The last thing to touch the floor behind a scrubber is a wiper that holds back the water until suction lifts it. Heights are from the floor.

- It is clamped to the rear face of a metal beam, an arc of 700 mm radius that bulges to the rear. The beam is 670 mm wide and its lower edge is at 24 mm.
- Six M5 screws hold it through a steel strap, 1.5 mm thick and 22 mm high, that lies along its rear face. They stand at 60, 170 and 290 mm either side of the middle, at a height of 37 mm.
- It must seal over at least 650 mm. Guide rollers leave 690 mm.
- Support wheels let it bend by 3 mm.
- It follows tile joints, in water and detergent.
- It wears, and a cleaner changes it.
- 1,000 a year, plus spares.

Gum rubber seals on uneven tiles because it is soft and springs back, and it wears well in water. Oil would swell it, which I accept on washed floors.

The blade is a flat strip, 4 mm thick and 50 mm high, that takes its curve from the beam. A steel-rule die cuts outline and holes in one stroke, which also keeps spares cheap. The program draws the blade bent; for the die it is 710 mm long, with holes at 60.2, 172.2 and 299.9 mm either side of the middle, measured along the middle of its thickness. On the beam it spans 678 mm, a little more than the beam and clear of the rollers. Below the beam 24 mm hang free, enough to bend by 3 mm.

The lower edge is plain, since any notch would let water and air through. The holes are 6.5 mm for M5 screws, so a stretched strip still goes on. They are symmetrical about the middle, so a worn blade can be turned back to front for a second edge.

The part in build123d (millimetres):

```python
"""Rear blade."""

from math import asin, degrees, sqrt
from build123d import *

SIDES = (-1, 1)
BLADE_ARCS = {-1: (343, 950), 1: (387, 700)}  # front and rear face of the beam: y in the middle, radius
BLADE_HALF, BLADE_T, BLADE_H = {-1: 332, 1: 339}, 4, 50
STRAP_Z = 37
STRAP_HOLE = 6.5
STRAP_SCREWS = [s * x for s in SIDES for x in (60, 170, 290)]


def frame(origin, z=(0, 0, 1), x=None):
    """A plane from its origin and normal; its x runs along the product's x where it can."""
    return Plane(origin=origin, z_dir=z, x_dir=x or ((0, 1, 0) if abs(Vector(z).normalized().X) > 0.5 else (1, 0, 0)))


def outline(corners, plane=Plane.XY):
    """The sketch of an outline of corners (u, v) or (u, v, radius)."""
    with BuildSketch(plane) as sketch:
        with BuildLine():
            Polyline(*[c[:2] for c in corners], close=True)
        make_face()
        for c in corners:
            if len(c) > 2 and c[2]:
                fillet(sketch.vertices().sort_by_distance((c[0], c[1], 0))[0], c[2])
    return sketch.sketch


def discs(d, points=((0, 0),), plane=Plane.XY):
    with BuildSketch(plane) as sketch:
        with Locations(*points):
            Circle(d / 2)
    return sketch.sketch


def holes(d, points=((0, 0),), plane=Plane.XY, deep=10.0, above=1.0):
    """Holes that go into a plane."""
    extrude(discs(d, points, plane.offset(above)), deep + above, dir=-plane.z_dir, mode=Mode.SUBTRACT)


def blade_face(side, x, out=0.0):
    """The plane that touches the squeegee's front (-1) or rear (1) face at x, at the height of its screws."""
    y, r = BLADE_ARCS[side]
    n = Vector(x, sqrt(r * r - x * x), 0) / r
    return frame(Vector(0, y - r, STRAP_Z) + n * (r + side * out), n * side, (n.Y, -n.X, 0))


def bowed(side, out, t, z0, z1):
    """A strip along the beam's front or rear face, with the holes for its screws."""
    y, r = BLADE_ARCS[side]
    half = degrees(asin(BLADE_HALF[side] / r))
    section = Plane.XZ.rotated((0, 0, 90 - half))
    section.origin = (0, y - r, 0)
    r0, r1 = r + side * out, r + side * (out + t)
    revolve(outline([(r0, z0), (r1, z0), (r1, z1), (r0, z1)], section), Axis(section.origin, (0, 0, 1)), 2 * half)
    for x in STRAP_SCREWS:
        holes(STRAP_HOLE, plane=blade_face(side, x, out + t))


with BuildPart() as blade:
    bowed(1, 0, BLADE_T, 0, BLADE_H)

result = blade.part
```
